The pivot pin of a module's release lever is held at its outer end by a 1 mm steel side wall and needs a second support inside, which also ends the lever's swing. Measured in mm from the pin's axis and the wall's inner face, the pin is 2.5 in diameter and the support must leave 4.4 clear beside the wall for lever and spring; the open lever, 2.4 wide and 0.2 from the wall, lands on it from below, 3.5 above the axis and 9.9 to 11.8 behind it. When someone pulls the open lever hard, the pin brings about 60 N downwards and the stop about 130 N upwards; a socket 6.2 in from the wall, a circuit board 3.3 below the axis, the front panel 3.2 ahead of it, a steel front wall that reaches 1.8 behind it from 6.8 above upwards, the cover's upright step 25.3 behind from 12.7 above upwards, and cover flanges 27.7 behind and 21.3 above bound the room, indoors, and 50,000 are needed a year.

A strip of galvanised steel, 1.5 mm thick, does both jobs with one jog. Its front end stands 4.4 mm off the wall and holds the pin in a 2.7 hole; its rear end lies flat on the wall as a pad about 12 x 11, large enough for spot welds. Steel of the wall's own kind welds to it without trouble, and a progressive die makes the piece complete.

The lower edge behind the pin is straight, 3.5 above the axis, and the lever lands on it where the jog crosses from cheek to wall. The load therefore runs along the sheet's plane into the pad and does not bend the thin way.

Around the pin the cheek is only 6 mm high, which keeps it 0.3 above the circuit board. The jog slopes at 70°, with 1.2 inside radii, so it fits in a short length without cracking the zinc coat.

CAD program (FreeCAD, mm):

```python
"""Pivot bracket. Inner cheek of the lever's pivot; its lower edge stops the open lever.

The origin is on the pin's axis, in the cheek's face away from the wall, 5.9 from the wall's inner face;
x runs to the rear, y up, z toward the wall.
"""

import FreeCAD as App
import Part
from FreeCAD import Vector
from math import radians, tan

T = 1.0
CASE_W = 104
SIDE = CASE_W / 2
PLAY = 0.2
PIVOT = (5.2, 9.2)
PIN_D = 2.5
EAR_R = 3
STOP_RISE = 3.5
CHEEK_X, BRACKET_T, BRACKET_R, BRACKET_H, BRACKET_END, JOG_Y, JOG_ANGLE = 45.1, 1.5, 1.2, 11, 30, 15.4, 70
PIN_L = SIDE - CHEEK_X

jog, end, rise = JOG_Y - PIVOT[0], BRACKET_END - PIVOT[0], PIN_L - T - BRACKET_T
top = STOP_RISE + BRACKET_H
jog_end = jog + rise / tan(radians(JOG_ANGLE))
miter = BRACKET_T / 2 * tan(radians(JOG_ANGLE / 2))


def bend(shape, x, z):
    """Selects the edge across the sheet at a corner of its section."""
    corner = Vector(x, 0, z)
    return min(shape.Edges, key=lambda e: e.CenterOfMass.distanceToPoint(corner))


# The bent sheet
section = [
    (-EAR_R - 1, 0),
    (jog + miter, 0),
    (jog_end + miter, rise),
    (end + 1, rise),
    (end + 1, rise + BRACKET_T),
    (jog_end - miter, rise + BRACKET_T),
    (jog - miter, BRACKET_T),
    (-EAR_R - 1, BRACKET_T),
]
wire = Part.makePolygon([Vector(x, -top, z) for x, z in section + section[:1]])
sheet = Part.Face(wire).extrude(Vector(0, 2 * top, 0))
sheet = sheet.makeFillet(BRACKET_R, [
    bend(sheet, jog - miter, BRACKET_T),
    bend(sheet, jog_end + miter, rise),
])
sheet = sheet.makeFillet(BRACKET_R + BRACKET_T, [
    bend(sheet, jog + miter, 0),
    bend(sheet, jog_end - miter, rise + BRACKET_T),
])

# The punched outline, with round corners and the pin's hole
corners = [
    (-EAR_R, -EAR_R),
    (EAR_R, -EAR_R),
    (jog - 2.5, STOP_RISE),
    (end, STOP_RISE),
    (end, top),
    (jog - 3, top),
    (1, EAR_R),
    (-EAR_R, EAR_R),
]
wire = Part.makePolygon([Vector(x, y, 0) for x, y in corners + corners[:1]])
outline = Part.Face(wire).extrude(Vector(0, 0, PIN_L))
outline = outline.makeFillet(1, [e for e in outline.Edges if e.BoundBox.ZLength > PIN_L / 2])
outline = outline.cut(Part.makeCylinder((PIN_D + PLAY) / 2, PIN_L))

result = sheet.common(outline)
Part.show(result)
```
